- Seats a hen's egg on a hand lamp and shuts in stray light. Pulls off for washing with 5 to 20 N.
- Datum: the edge where the lamp head's stop cone begins; plus is toward the egg.
- Lamp: cone from 20.7 mm at 0 to 19.6 mm at +1; nose 19.6 mm or less, ending at +10.9. Behind the cone: 20.7 mm to −9.5, widening to a round 21 mm seat from −12.5 to −17.1; nowhere wider than 21 mm behind that.
- Eggs: 40 to 48 mm wide, blunt end down, on a full circle, at least 3 mm clear of the nose.
- At most 36 mm wide; reaching no further than +30 mm.
- The egg is pressed on with up to 5 N.
- Must stay cool to the touch against a lamp body at up to 38 °C.
- 100,000 a year.

Black ABS blocks light, insulates and washes well, and one moulding with 0.7° of draft on its walls does the whole job. Only the ribs inside are straight, to fit both the lamp's seat and its head, so the mould's core must be polished lengthwise there.

The lip is 32 mm wide and stands at +21.5. Its rounded mouth meets the shell on a circle of about 28 mm. A 40 mm egg, taken as a ball, bulges 5.9 mm below that circle, which leaves 4.3 mm to the nose. Wider eggs sit higher.

A sleeve that gripped all round would be stiff, and small size errors would change the pull greatly. Instead, three ribs inside span 20.85 mm, 0.15 mm tight on the 21 mm seat. Between them the sleeve stands about 0.4 mm clear. Its wall is only 1.0 mm at the mouth, so it bends. The pull should be about 12 N, to be confirmed by test.

The ribs' far ends guide on the 20.7 mm head. An inner ring with a matching cone centres the cup and takes the egg's push.

The part in FreeCAD (millimetres):

```python
"""Egg cup. Stands on the sleeve's mouth. Three ribs grip the barrel's seat there, where the sleeve gives, and guide on the head,
whose shoulder centres and stops the inner ring. The flare seats a hen's egg.
z = 0 is the sleeve's mouth, and z = 18.5 (cup_stop) is the brief's datum; +z is toward the egg."""

from math import radians, sin, tan
import FreeCAD as App
import Part
from FreeCAD import Vector

band_d = 21
edge = 0.3
head_d = 20.7
shoulder_len = 1
nose_d = 19.6
cup_len = 40
draft = 0.7  # degrees, on the walls; the ribs are straight
sleeve_d, chamber_d, lip_d, lip_t = 23.9, 26.7, 32, 1
step_start, step_end, flare_start, blend = 17.8, 19.2, 36.2, 1
cup_wall, sleeve_bore, mouth_d, cup_stop, stop_bore = 1.3, 21.9, 28.8, 18.5, 19.8
ribs, rib_w, rib_start, rib_ramp, rib_grip = 3, 1.2, 0.3, 1.2, 0.15  # tight on the diameter, for a pull of about 12 N
rib_d = band_d - rib_grip
slope = tan(radians(draft))


def section(*corners):
    """Half a round piece's section from its corners: (diameter, z), or (diameter, z, radius) where it is rounded."""
    points = [Vector(-d / 2, 0, z) for d, z, *_ in corners]  # on the -x side, to keep the seam clear of the ribs
    bends = []
    for i, (d, z, *radius) in enumerate(corners):
        point = points[i]
        if radius:
            r = radius[0]
            before = (points[i - 1] - point).normalize()
            after = (points[(i + 1) % len(points)] - point).normalize()
            half = before.getAngle(after) / 2
            reach = r / tan(half)
            middle = (before + after).normalize() * (r / sin(half) - r)
            bends.append((point + before * reach, point + middle, point + after * reach))
        else:
            bends.append((point,))
    edges = []
    for bend, following in zip(bends, bends[1:] + bends[:1]):
        if len(bend) == 3:
            edges.append(Part.Arc(*bend).toShape())
        edges.append(Part.LineSegment(bend[-1], following[0]).toShape())
    return Part.Face(Part.Wire(edges))


def turned(*corners):
    """The round piece with this section."""
    return section(*corners).revolve(Vector(0, 0, 0), Vector(0, 0, 1), 360)


wide = lambda d, z: d + 2 * slope * z
cone = lambda d: (d, cup_stop + shoulder_len * (head_d - d) / (head_d - nose_d))
chamber_bore, floor = chamber_d - 2 * cup_wall, cup_stop + cup_wall

rib = Part.makeBox(cup_wall, rib_w, cup_stop - rib_start, Vector((sleeve_bore - cup_wall) / 2, -rib_w / 2, rib_start))
rib = rib.cut(turned((0, rib_start), (sleeve_bore, rib_start), (rib_d, rib_start + rib_ramp), (rib_d, cup_stop), (0, cup_stop)))

outside = [(sleeve_d, 0, edge), (wide(sleeve_d, step_start), step_start, blend), (chamber_d, step_end, 2 * blend),
           (wide(chamber_d, flare_start - step_end), flare_start, blend), (lip_d, cup_len - lip_t, lip_t / 2), (lip_d, cup_len, lip_t / 2)]
inside = [(mouth_d, cup_len, cup_wall), (wide(chamber_bore, flare_start - floor), flare_start + cup_wall / 2, blend + cup_wall),
          (chamber_bore, floor, cup_wall), (stop_bore, floor, edge), cone(stop_bore), cone(wide(sleeve_bore, -cup_stop)), (sleeve_bore, 0, edge)]
cup = turned(*outside, *inside)
for i in range(ribs):
    cup = cup.fuse(rib.rotated(Vector(0, 0, 0), Vector(0, 0, 1), i * 360 / ribs))

result = cup
Part.show(result)
```
